Two uprights, left and right, join the base of a bench-top instrument to its top beam. x runs across the upright and y up from the middle of its lower end.

- Base: two M5 screws at x ±22 and a 4 mm dowel at x 0, all from below.
- Top beam: underside at y 397.3, two M4 screws from above at x ±20.
- Chassis plate: lies against one long edge, at x 30.5 on one side of the machine and x -30.5 on the other. M4 screws at y 107.3, 217.3 and 312.3.
- Sheet cover outside: M3 screws at x 0, y 27.3, 202.3 and 377.3.
- Belt bracket inside: M4 threads at x ±14, y 64.3. The screws come from outside, under the cover, which is 0.4 mm away. The drive force is 120 N at peak.
- Each upright carries about 120 N.
- 300 a year.

Left and right differ only in which edge meets the chassis plate. I tap both long edges, so one piece serves both sides and one program makes all 300.

It is milled from 6061-T6, 10 mm thick, which leaves 2.5 mm of metal each side of the M5 threads in the lower end. The dowel between them sets the position and the screws only clamp. The bracket's screw heads sink 4.5 mm into the outer face, because the cover lies almost against it.

Two windows 32 mm wide take out weight. They leave 14.5 mm of metal along each edge. The M4 holes need 12.1 mm of that, 10 of thread and the rest for the drill, so the windows can't be much wider. The middle row of screws falls on the solid bridge between the windows.

The model, in build123d:

```python
"""Side plate. Lying with its outer face up: y is its height over the deck."""

from build123d import *

PLATE = 12.7  # half-inch tooling plate
BASE_Z = 85
DECK = BASE_Z + PLATE
TOP_Z = 503
SIDE_T, SIDE_W = 10, 61
SIDE_FOOT = (-22, 22)  # bolts from below, a dowel between them
SIDE_HEAD = (-20, 20)
SIDE_ROWS = (205, 315, 410)  # screws of the chassis plate
COVER_ROWS = (125, 300, 475)
BEAM_T = 8
BEAM_Z = TOP_Z - BEAM_T
LOCK_D = 10
BRACKET_Z, BRACKET_T, BRACKET_BOLTS = 158, 8, (-14, 14)
PITCH = {2: 0.4, 2.5: 0.45, 3: 0.5, 4: 0.7, 5: 0.8, 6: 1, LOCK_D: 1}  # coarse, but for M10 x 1, which this part doesn't use
CLEAR = {2: 2.4, 2.5: 2.9, 3: 3.4, 4: 4.5, 5: 5.5, 6: 6.6}
COUNTERBORE = {2.5: 5.2, 3: 6.2, 4: 8, 5: 9.5, 6: 11}
LEAD_IN = 0.3
UP = (0, 0, 1)
FORE = (0, -1, 0)
AFT = (0, 1, 0)
LEFT = (-1, 0, 0)
RIGHT = (1, 0, 0)


def facing(way, points):
    """Places at these points whose z points out of the work."""
    return [Location(Plane(point, z_dir=way)) for point in points]


def top(z, points):
    return facing(UP, [(x, y, z) for x, y in points])


def fore(y, points):
    return facing(FORE, [(x, y, z) for x, z in points])


def aft(y, points):
    return facing(AFT, [(x, y, z) for x, z in points])


def turned(profile):
    """The solid that (radius, z) points give about z."""
    return Solid.revolve(Face(Wire.make_polygon([(r, 0, z) for r, z in profile])), 360, Axis.Z)


def sink(places, steps):
    """Sinks a hole of (diameter, depth) points at each place of the piece in hand."""
    with Locations(*places):
        add(turned([(0, 0), *((d / 2, -depth) for d, depth in steps), (0, -steps[-1][1])]), mode=Mode.SUBTRACT)


def drill(places, d, depth):
    sink(places, [(d, 0), (d, depth)])


def tap(places, d, depth):
    """A blind thread, and its core hole three pitches deeper."""
    core = d - PITCH[d]
    sink(places, [(d, 0), (d, depth), (core, depth), (core, depth + 3 * PITCH[d])])


def counterbore(places, d, seat, depth):
    sink(places, [(COUNTERBORE[d], 0), (COUNTERBORE[d], seat), (CLEAR[d], seat), (CLEAR[d], depth)])


def ream(places, d, depth, *beyond):
    """An H7 hole or seat with its lead-in; beyond: diameter and depth of a smaller hole under its shoulder."""
    sink(places, [(d + 2 * LEAD_IN, 0), (d, LEAD_IN), (d, depth), *([(beyond[0], depth), beyond] if beyond else [])])


def dowel_hole(places, d, depth):
    ream(places, d, depth, d - 0.2, depth + 0.5)


def span(x0, x1, y0, y1, radius=0, mode=Mode.ADD):
    """A rectangle between these edges in the sketch in hand."""
    with Locations(((x0 + x1) / 2, (y0 + y1) / 2)):
        RectangleRounded(abs(x1 - x0), abs(y1 - y0), radius, mode=mode) if radius else Rectangle(abs(x1 - x0), abs(y1 - y0), mode=mode)


height = BEAM_Z - DECK
with BuildPart() as side:
    with BuildSketch():
        span(-SIDE_W / 2, SIDE_W / 2, 0, height)
        for y0, y1 in ((90, 190), (225, 360)):
            span(-16, 16, y0, y1, 10, Mode.SUBTRACT)
    extrude(amount=SIDE_T)
    counterbore(top(SIDE_T, [(x, BRACKET_Z + BRACKET_T / 2 - DECK) for x in BRACKET_BOLTS]), 4, 4.5, SIDE_T)
    drill(top(SIDE_T, [(0, z - DECK) for z in COVER_ROWS]), 3, SIDE_T)
    tap(fore(0, [(x, SIDE_T / 2) for x in SIDE_FOOT]), 5, 11)
    dowel_hole(fore(0, [(0, SIDE_T / 2)]), 4, 8)
    tap(aft(height, [(x, SIDE_T / 2) for x in SIDE_HEAD]), 4, 10)
    for way in (LEFT, RIGHT):  # both edges, so that one piece serves both sides
        tap(facing(way, [(way[0] * SIDE_W / 2, z - DECK, SIDE_T / 2) for z in SIDE_ROWS]), 4, 10)

result = side.part
```
